The body between the pan and tilt axes of a robot's camera mast. Datum: its underside on the pan axis; x forward, z up.
- Below: a pan spindle with four M4 threads on a 48 mm circle, and an M3 screw into the motor's shaft on the axis.
- Tilt axis: across, at z 42. A 12 mm shaft turns in two bushes, 16 mm outside and 6 mm long, and leaves both sides.
- Yoke arms turn outside, with inner faces at y ±50. Each bush's collar takes 3.8 mm of that.
- Tilt gearmotor inside: 46 mm long, 52 mm high and 72 mm across, with its motor. It lies against the left wall, on two M4 screws at x ±16, z 24. Torque 3 N m.
- One M12 cable gland at the rear.
- The camera swings past 85 mm from the tilt axis.
- Rain; everything inside must be reachable.
- 40 a year.

Both shaft bushes need seats in line, so the body is one block of 6061, milled open at the top, with the 16 mm bore cut straight through both sides.

Outside it is 84 × 92 × 74 mm. The 92 mm width leaves 4 mm to each yoke arm, enough for the 3.8 mm collars. The side walls are 6 mm, the length of a bush, which leaves 80 mm inside for the 72 mm gearmotor. The floor and the end walls are 5 mm.

The pocket's corners have a 16 mm radius. A stout cutter can reach the 69 mm depth, and the metal left in the corners takes four M4 threads for a lid.

Through the open top one reaches the four spindle screws and the M3 screw in the floor, but only while the shaft and the gearmotor are out: the gearmotor covers three of the four, and the shaft runs over the M3 screw. The gearmotor's two screws come from outside, through the left wall. The left yoke arm turns 4 mm in front of them, so it comes off first, and their heads must be low: M4 button heads stand 2.2 mm, where cap heads would stand 4 mm and rub. An O-ring under each head keeps the rain out of the two holes. The gland's thread is in the rear wall at z 30, 15 mm right of the middle. The farthest corner is 59 mm from the tilt axis, so the camera swings clear.

CAD program (CadQuery, mm):

```python
"""Tilt housing."""

import cadquery as cq

PITCH = {3: 0.5, 4: 0.7, 5: 0.8, 6: 1, 8: 1.25, 10: 1.5, 12: 1.75}
CLEAR = {3: 3.4, 4: 4.5, 5: 5.5, 6: 6.6, 8: 9, 10: 11, 12: 13}


def grid(xs, ys):
    return [(x, y) for x in xs for y in ys]


def both(*sizes):
    return [sign * size for size in sizes for sign in (-1, 1)]


TILT_BOX = (84, 92, 74)
TILT_Z = 42
TILT_LID_SCREWS = grid(both(36), both(40))
TILT_MOTOR_SCREWS = grid(both(16), [-18])


def tapped(size, depth):
    """Blind threads, drilled two pitches deeper."""
    drill = round(size - PITCH[size] + 0.01, 1)
    bottom = depth + 2 * PITCH[size]
    return (
        cq.Workplane("XZ")
        .polyline([
            (0, 0),
            (size / 2, 0),
            (size / 2, -depth),
            (drill / 2, -depth),
            (drill / 2, -bottom),
            (0, -bottom - 0.3 * drill),
        ])
        .close()
        .revolve(360, (0, 0, 0), (0, 1, 0))
    )


length, width, height = TILT_BOX
part = cq.Workplane("XY").box(length, width, height, centered=(True, True, False)).edges("|Z").fillet(8)
pocket = (
    cq.Workplane("XY", origin=(0, 0, 5))
    .box(length - 10, width - 12, height, centered=(True, True, False))
    .edges("|Z")
    .fillet(16)
)
part = part.cut(pocket)

pan_spindle_screws = cq.Workplane("XY").polarArray(48 / 2, 45, 360, 4).circle(CLEAR[4] / 2).extrude(5)
part = part.cut(pan_spindle_screws)
part = part.cut(cq.Workplane("XY").circle(CLEAR[3] / 2).extrude(5))  # for the screw into the pan motor's shaft

lid_thread = tapped(4, 10)
for x, y in TILT_LID_SCREWS:
    part = part.cut(lid_thread.translate((x, y, height)))

tilt_axis = cq.Workplane("XZ", origin=(0, width / 2, TILT_Z))
part = part.cut(tilt_axis.circle(16 / 2).extrude(width))
part = part.cut(tilt_axis.pushPoints(TILT_MOTOR_SCREWS).circle(CLEAR[4] / 2).extrude(6))
part = part.cut(cq.Workplane("YZ", origin=(-length / 2, -15, 30)).circle(12 / 2).extrude(5))

result = part
```
